- Holds a small magnet on the axis of a finger joint, where a fixed Hall sensor reads its angle.
- Datum: outer face of the joint's hub web. The web is 2.1 mm thick with a 4.1 mm hole on the axis.
- A shaft turns behind the web; its end is 0.2 mm from the web's inner face.
- Four screw heads lie flush in the web round the hole.
- Magnet: 6 mm across, 1.5 mm thick, magnetised across its diameter. Its face must stand 3.9 mm from the web, which leaves 0.8 mm to the sensor.
- A flat cable coils round this part; stay within 9 mm across.
- Turns ±90° with the hub; no load beyond the magnet's own pull.
- 180 a year.

The material must not short-circuit the magnet's field, so steel is out. Aluminium 6061-T6 is non-magnetic and turns quickly from bar, in one chucking that keeps the magnet's seat true to the stem: the seat is bored in the bar's end, then the stem is turned behind the head and parted off.

A 4.07 mm stem is glued into the web's hole. It is 1.7 mm long, so it ends 0.4 mm inside the web and 0.6 mm from the turning shaft. The shoulder rests on the web, over the flush screw heads, and fixes the height without a gauge.

The head is 8 mm across, which leaves half a millimetre all round to the cable's limit. Its end has a 6.1 mm seat, 1.5 mm deep, with about 1 mm of rim round the magnet. The magnet lies flush with the end, so the head's 3.9 mm length sets the gap to the sensor. A 0.3 mm lead-in helps the magnet in and takes spare glue.

The part in FreeCAD (millimetres):

```python
"""Magnet carrier. It holds the proximal joint's magnet on the axis, 0.8 from its sensor; the flex coils round it."""

import FreeCAD as App
import Part
from FreeCAD import Vector

LEAD = 0.3  # lead-in chamfer
SLIP = 0.03  # off the diameter of a spigot
SHAFT_HOLE = 4.1
MAGNET_HOLE = 6.1
MAGNET_T = 1.5
CARRIER_L, CARRIER_STEM = 3.9, 1.7
HOLDER_D = 8
Z = Vector(0, 0, 1)


def half_section(*steps):
    """The section of a round piece from (diameter, z) corners."""
    points = [Vector(d / 2, 0, z) for d, z in steps]
    return Part.Face(Part.makePolygon(points + points[:1]))


end = -CARRIER_L
shoulder = 0
hole = SHAFT_HOLE
top = CARRIER_STEM

stem = hole - SLIP
post = half_section(
    (0, end), (HOLDER_D - 2 * LEAD, end), (HOLDER_D, end + LEAD), (HOLDER_D, shoulder), (stem, shoulder), (stem, top - LEAD), (stem - 2 * LEAD, top), (0, top)
).revolve(Vector(0, 0, 0), Z, 360)
bore = half_section(
    (0, end), (MAGNET_HOLE + 2 * LEAD, end), (MAGNET_HOLE, end + LEAD), (MAGNET_HOLE, end + MAGNET_T), (0, end + MAGNET_T)
).revolve(Vector(0, 0, 0), Z, 360)

result = post.cut(bore)
Part.show(result)
```
